On each side of a tracked robot two upright frames stand 215 mm apart, with the track between them. Cross-pieces tie the frames together and carry the sheet fender. Design one cross-piece that serves all twelve places, sixty a year.

- Datum: the inner frame's face; x runs outward.
- Each frame has one countersunk hole for an M6 screw on the piece's axis. The inner frame is 6 mm thick, the outer one 8 mm.
- The fender, 3 mm sheet, lies on top and is held by M8 screws at x 51 and x 193. The foremost place on each side has only the one at x 51, as a sensor's holder covers the other.
- At four places on each side a body cover is also held from above, by an M5 screw at x 22.
- Someone may step on it: 1,000 N at mid-length.
- It gets wet and muddy, and the fender is taken off for service.

A straight piece with threads in its ends and top does the whole job, so I saw it from 20 x 20 mm aluminium 6061-T6 and drill and tap it in a jig. It is 215 mm long, and its sawn ends set the distance between the frames.

A 1,000 N step at mid-length gives 54 N m on a section of 1,333 mm3: 40 MPa. At the M8 hole 51 mm from the end it is 32 MPa.

The M8 and M5 threads go right through, so water and dirt can fall out. The M6 threads in the ends are 12 mm deep at the inner end and 10 mm at the outer. The holes drilled for them stop at least 4.5 mm short of the nearest cross hole.

All pieces get the M5 thread, though some places don't use it: one part and one jig then serve everywhere.

CAD program (CadQuery, mm):

```python
"""Fender bar. x runs outward from the robot's middle, so the inner frame's face, the brief's datum, lies at x 224; z points up to the fender."""

import cadquery as cq

hull_half = 218
frame_t, outer_frame_t = 6, 8
frame_face = hull_half + frame_t
plate_x, plate_t = 450, 3
outer_face = plate_x - plate_t
outer_back = outer_face - outer_frame_t
bar_w = 20
fender_screw_xs = (275, 417)
cover_screw_x = 246
PITCH = {3: 0.5, 4: 0.7, 5: 0.8, 6: 1, 8: 1.25, 10: 1.5, 12: 1.75, 16: 2, 32: 1.5}


def tapped(bar, face, m, length):
    """A blind tapped hole in the middle of an end face: the thread, then three pitches more of core hole."""
    return (
        bar.faces(face)
        .workplane(centerOption="CenterOfMass")
        .cboreHole(m - PITCH[m], m, length, length + 3 * PITCH[m])
    )


bar = cq.Workplane("XY", origin=(frame_face, 0, 0)).box(
    outer_back - frame_face, bar_w, bar_w, centered=(False, True, True)
)
bar = tapped(bar, "<X", 6, 12)
bar = tapped(bar, ">X", 6, 10)

bar = (
    bar.faces(">Z").workplane(origin=(0, 0, 0))
    .pushPoints([(cover_screw_x, 0)])
    .hole(5)
    .faces(">Z").workplane(origin=(0, 0, 0))
    .pushPoints([(x, 0) for x in fender_screw_xs])
    .hole(8)
)

result = bar
```
